- Slides across both light channels of a stereo microscope, to gain depth of field by cutting the light to under a third.
- Datum: midpoint between the channels. Openings of 17 mm at x = ±11, y = 0.
- Drive: a glued brass rack, 3 x 21.5 mm, along y at x = 27, moves the blade 17 mm.
- Guide: a recess 0.7 mm deep, closed by a flat cover. Side walls at x = -20.1 and 29.1; the left one steps out to -23.5 between y = -16.5 and 16.5. End walls at y = -25.5 and 21 stop the blade. The cover ends at x = 24, and the rack passes beside it.
- Also to clear: the barrel round the blade, with a bore of 74 mm about the datum, and a 3 mm spindle that passes through the recess at x = 23, y = 18.5.
- Open, it must clear both channels fully. It must not reflect.
- Moved by a knob, a few newtons. 60 a year.

With 17 mm of travel, a 17 mm wide band does both jobs. Open, it lies from y = -25.5 to -8.5 and just clears the channels. Shut, it covers them and brings two 9 mm holes onto the axes: (9 / 17)² = 28 % of the light.

I cut it by laser from 0.5 mm 304 sheet. That leaves 0.2 mm of play in the recess, and the sheet stays flat without a frame. Blackening stops reflections.

An arm 4 mm wide runs along the right edge to y = 4. It carries the front half of the rack and meets the far end wall. Since the rack pushes at one side, the blade could jam, so an ear on the left runs forward in the wall's step and lengthens the guide there. Both sides have 0.1 mm of play.

The model, in CadQuery:

```python
"""Iris blade."""

import cadquery as cq

CHANNEL = 22
IRIS_OPEN = 17
IRIS_SHUT = 9
IRIS_EDGES = (-20, 29)
IRIS_ARM = 4
RACK_X = 27
IRIS_EAR = (-23.4, -15, -2)  # edge and ends of the ear that lengthens the blade's guide

(left, right), (ear, back, front), near, far = IRIS_EDGES, IRIS_EAR, -IRIS_OPEN / 2, -1.5 * IRIS_OPEN
corners = [(left, far), (right - 4, far), (right, far + 4), (right, IRIS_ARM), (RACK_X - 2, IRIS_ARM), (RACK_X - 2, near), (left, near), (left, front), (ear, front), (ear, back), (left, back)]
radii = [2, 2, 1, 1.8, 1, 1, 1, 0.5, 0.5, 0.5, 0]

blade = cq.Workplane("XY").polyline(corners).close().extrude(0.5)
for (x, y), r in zip(corners, radii):
    if r:
        blade = blade.edges("|Z").edges(cq.selectors.NearestToPointSelector((x, y, 0.25))).fillet(r)

result = (
    blade.faces(">Z")
    .workplane(origin=(0, -IRIS_OPEN, 0))
    .rarray(CHANNEL, 1, 2, 1)
    .hole(IRIS_SHUT)
)
```
